Hold a 10.5 kg battery down on the deck of a mobile robot. Other parts already stop it from sliding; this one keeps it from lifting or tipping.

Measured from the middle of the battery's top:
- The battery is 250 mm across (x) and 240 mm long (y).
- Four upright M6 rods stand at x = ±132, y = -85 and 61. Nuts on them press the part down.
- Two poles, 16 mm in diameter and 10 mm high, stand at x = 68 and 102, y = 109. Keep at least 20 mm away from them.
- Two foam pads, 160 x 50 x 3 mm, go between this part and the battery.

Upward load is 200 N. The battery must be removable with a spanner. Indoor use, 10 robots a year, one battery each.

A flat plate is enough, because the rods do the reaching. I laser-cut it from 3 mm 5052.

The plate is 284 x 172 mm, which puts 10 mm of metal outside the rod centres at the sides and 13 mm at front and back. Its front edge ends at y = 74, so the nearest pole is 27 mm away. The four holes are 6.6 mm for the M6 rods.

A window of 150 x 68 mm takes out about 80 g and leaves two cross strips 52 mm wide, one for each foam pad. The plate's middle lies 12 mm behind the battery's, so the front strip takes 120 of the 200 N, over a span of 264 mm. With the load spread along the pad the bending moment is 5.5 N m, and 52 x 3 mm of section carries it at about 71 MPa. The sheet yields near 190. The window's corners are rounded to 10 mm and the outside ones to 6 mm.

CAD program (FreeCAD, mm):

```python
"""Battery clamp. The origin is the middle of its underside, which lies over x = 0, y = -12 on the battery's top."""

import FreeCAD as App
import Part
from FreeCAD import Vector

BOTH = (-1, 1)
CLEAR = {3: 3.4, 4: 4.5, 5: 5.5, 6: 6.6, 8: 9}
WINDOW_R = 10  # corners of the window
CLAMP = (284, 172, 3)
CLAMP_BOLTS = (264, 146)
CLAMP_WINDOW = (150, 68)


def corners_of(w, l, x=0, y=0):
    return [(x + a * w / 2, y + b * l / 2) for a in BOTH for b in BOTH]


def rounded_plate(w, l, h, r):
    plate = Part.makeBox(w, l, h, Vector(-w / 2, -l / 2, 0))
    return plate.makeFillet(r, [e for e in plate.Edges if e.BoundBox.ZLength > h / 2])


def drilled(plate, points, d):
    """Round holes through the plate."""
    return plate.cut([Part.makeCylinder(d / 2, CLAMP[2], Vector(x, y, 0)) for x, y in points])


clamp = rounded_plate(*CLAMP, 6)
clamp = clamp.cut(rounded_plate(*CLAMP_WINDOW, CLAMP[2], WINDOW_R))
clamp = drilled(clamp, corners_of(*CLAMP_BOLTS), CLEAR[6])

result = clamp
Part.show(result)
```
